The tail of a tilting jaw is held on a fixed M16 x 1.5 stainless rod by one of these above it and one below; turning them under load sets the tilt and then locks it. The tail tips up to 1.8° from square, so each bears on a loose steel washer, 26 mm across with an 18 mm bore, whose hollow has a 20 mm radius and a 24.5 mm mouth. Measured from the tail's face, that mouth lies 1 mm below it, and a lid is 9.5 mm above it with the tail level; the tail must still rise 4.3 mm. The load is 1.2 kN, 1.8 kN at overload, plus about 5 kN of locking. A hook spanner reaches in from the rear. Clean-room use; 120 a year.

A ball face lets the nut bear on a surface, not on an edge, at any tilt, so its underside is a sphere of 20 mm radius, matching the washer. It touches between 18 and 24.5 mm diameter, 217 mm²: 1.2 kN gives 5.5 MPa, and locking adds about 23 MPa. At 1.8° the washer's inner edge passes the nut's nose by 0.6 mm on one side; that costs about 10 mm² and raises both pressures by 5%.

Bronze CuSn12 turns under load on stainless steel without seizing. The nut is turned, tapped, milled for its four notches and tumbled.

The lid sets the height. The nut stands 5 mm above the tail, which leaves 4.5 mm for the 4.3 mm of rise. With the part that dips into the washer it is 8 mm high, over five turns of thread.

A hexagon would need a spanner swung in a low gap, so the rim is round, 26 mm across, with four notches 4 mm wide and 2.5 mm deep for the hook. They end 4.2 mm down, short of the ball face, so its edge stays whole.

CAD program (CadQuery, mm):

```python
"""Tilt nut. z = 0 is level with the tail's face."""

from math import sqrt
import cadquery as cq

M16 = 16
NUT_T = 5
TILT_NUT_D, SPHERE_R = 26, 20  # a ball-faced nut above the tail and one below
WASHER_BORE = 18
WASHER_MOUTH = 24.5
WASHER_T = 3
WASHER_SUNK = 4
HOOKS, HOOK_W, HOOK_DEPTH, HOOK_H, HOOK_R = 4, 4, 2.5, 4.2, 1.25  # notches for a DIN 1810 A hook spanner 25-28
SPHERE_Z = sqrt(SPHERE_R**2 - (WASHER_MOUTH / 2) ** 2) - WASHER_SUNK + WASHER_T  # a ball face's centre over the tail
NOSE_Z = SPHERE_Z - sqrt(SPHERE_R**2 - (WASHER_BORE / 2) ** 2)

notch = (
    cq.Workplane("XY")
    .box(2 * HOOK_DEPTH, HOOK_W, HOOK_H, centered=(True, True, False))
    .edges("|Z")
    .fillet(HOOK_R)
    .val()
)
notches = (
    cq.Workplane("XY", origin=(0, 0, NUT_T - HOOK_H))
    .polarArray(TILT_NUT_D / 2, 0, 360, HOOKS)
    .eachpoint(lambda loc: notch.moved(loc), True)
)

nut = (
    cq.Workplane("XY", origin=(0, 0, NOSE_Z))
    .circle(TILT_NUT_D / 2)
    .circle(M16 / 2)
    .extrude(NUT_T - NOSE_Z)
    .intersect(cq.Workplane("XY", origin=(0, 0, SPHERE_Z)).sphere(SPHERE_R))
    .cut(notches)
)

result = nut
```
